Each of a gearbox's two planet carriers is open on one side. The same plate closes both and supports the free ends of the planet pins. Datum: the plate's inner face and the axis; sizes in mm.

- Three pins, 2 across, at radius 10.5 (0°, 120°, 240°), standing 1.0 past the inner face. They must not work out.
- Three carrier pillars, 5.5 across, meet the inner face at radius 11.75 (60°, 180°, 300°), with M2 threads.
- Fixed ring gear outside: bore 32.7.
- In one carrier a disc 16.5 across turns inside the plate at another speed.
- Neighbours pass close to the outer face, so nothing may stand out from it.
- Up to 10 N across each pin end, in grease.
- 200 a year, two for each gearbox.

A flat ring does the job, so it is laser-cut from 1.5 mm 6061 sheet. The holes are then drilled, reamed and countersunk in one jig, which keeps pins and screws in step.

The outside is 31.2 mm, 0.75 mm clear of the ring gear. The bore is 17.2 mm, 0.35 mm clear of the disc inside it. That bore leaves only 0.9 mm of metal beside each pin seat, and 0.6 mm at the seat's chamfer. I accept this, because the 10 N acts along the ring and not toward the thin side.

Each seat is 2.03 mm wide and 1.1 mm deep, then narrows to 1.5 mm. The pin has 0.1 mm of end play and cannot pass through. The screw holes are countersunk 4.6 mm wide from the outer face, so the heads lie flush.

The model, in CadQuery:

```python
"""Closing plate; z = 0 is the outer face, and the inner face, the datum, lies at z = 1.5."""

import cadquery as cq

LEAD_IN = 0.3
MODULE = 0.5
SUN_TEETH, PLANET_TEETH, PLANETS = 17, 25, 3
ORBIT = MODULE * (SUN_TEETH + PLANET_TEETH) / 2
PIN_HOLE = 2.03
PILLAR_CIRCLE = 23.5
CLOSING_D, CLOSING_BORE, CLOSING_T = 31.2, 17.2, 1.5
PIN_DRILL = 1.5
PIN_SEAT_L = 1.1
M2_CLEAR = 2.2
M2_SINK = 4.6

plate = (
    cq.Workplane("XY")
    .circle(CLOSING_D / 2)
    .circle(CLOSING_BORE / 2)
    .extrude(CLOSING_T)
    .faces(">Z")
    .workplane()
    .polarArray(ORBIT, 0, 360, PLANETS)
    .cskHole(PIN_HOLE, PIN_HOLE + 2 * LEAD_IN, 90, depth=PIN_SEAT_L)
    .polarArray(ORBIT, 0, 360, PLANETS)
    .hole(PIN_DRILL, CLOSING_T)
    .faces("<Z")
    .workplane()
    .polarArray(PILLAR_CIRCLE / 2, 180 / PLANETS, 360, PLANETS)
    .cskHole(M2_CLEAR, M2_SINK, 90, depth=CLOSING_T)
)

result = plate
```
